High on a machine column, a 10 mm control cable leaves the underside of a terminal box 160 mm behind a steel post and runs down to a tie on the post's rear face, 400 mm lower. A ledge on that face, 280 mm below the box, should let the cable through on the post's centreline, give its loose end a place to lie during service, and keep it from a cabin that climbs past 70 mm outside the post's flank. The post is 120 mm wide, the box reaches 410 mm behind it, a fitter may lean on the ledge's far end with 200 N, and 12 a year are wanted.

The ledge has to reach out under the box, yet be open just where it joins the post, because the cable comes down there. I cut it from 4 mm S235 sheet and fold it once; it is then welded to the post and painted.

The floor is 86 mm wide and 380 mm long, which covers most of the box's reach. A slot 24 mm wide runs 90 mm out from the post. The cable crosses this level about 60 mm out, so it passes freely but can't swing far sideways.

The outer edge is folded up 70 mm. This lip keeps a loose cable on the ledge, and it stands 24 mm inside the post's flank, 94 mm from the cabin.

It also gives the strength. Leaning with 200 N at 380 mm makes 76 N m at the weld. The lip and the strip beside it have a section modulus of 4.3 cm3, so the stress is 18 N/mm2. A flat sheet, with 62 mm left beside the slot, would see 460 and bend.

The part in CadQuery (millimetres):

```python
"""Cable rest.

x is counted from the axis of the machine's spindle: the post's centreline lies at x = 500, the first value in DUCT_PATH,
and its flank toward the cabin at SIDE_X. The post's rear face is y = 0, and the floor's underside, 280 below the box, is z = 0.
"""

import cadquery as cq

SIDE_X = 560
DUCT_PATH = [(500, 1240), (500, 1740), (680, 1920), (1030, 1920)]

t = 4
radius = 1.5 * t  # inside radius of the bend

# Folded sheet: a flat foot and an upright flange
rest = (
    cq.Workplane("XZ")
    .polyline([
        (SIDE_X - 110, 0),
        (SIDE_X - 24, 0),
        (SIDE_X - 24, 70),
        (SIDE_X - 24 - t, 70),
        (SIDE_X - 24 - t, t),
        (SIDE_X - 110, t),
    ])
    .close()
    .extrude(-380)
)
rest = rest.edges(cq.selectors.NearestToPointSelector((SIDE_X - 24, 190, 0))).fillet(radius + t)
rest = rest.edges(cq.selectors.NearestToPointSelector((SIDE_X - 24 - t, 190, t))).fillet(radius)

# Notch in the foot, open at the front
notch = (
    cq.Workplane("XY", origin=(DUCT_PATH[0][0], 35, 0))
    .rect(24, 110)
    .extrude(t)
    .edges("|Z")
    .fillet(10)
)

result = rest.cut(notch)
```
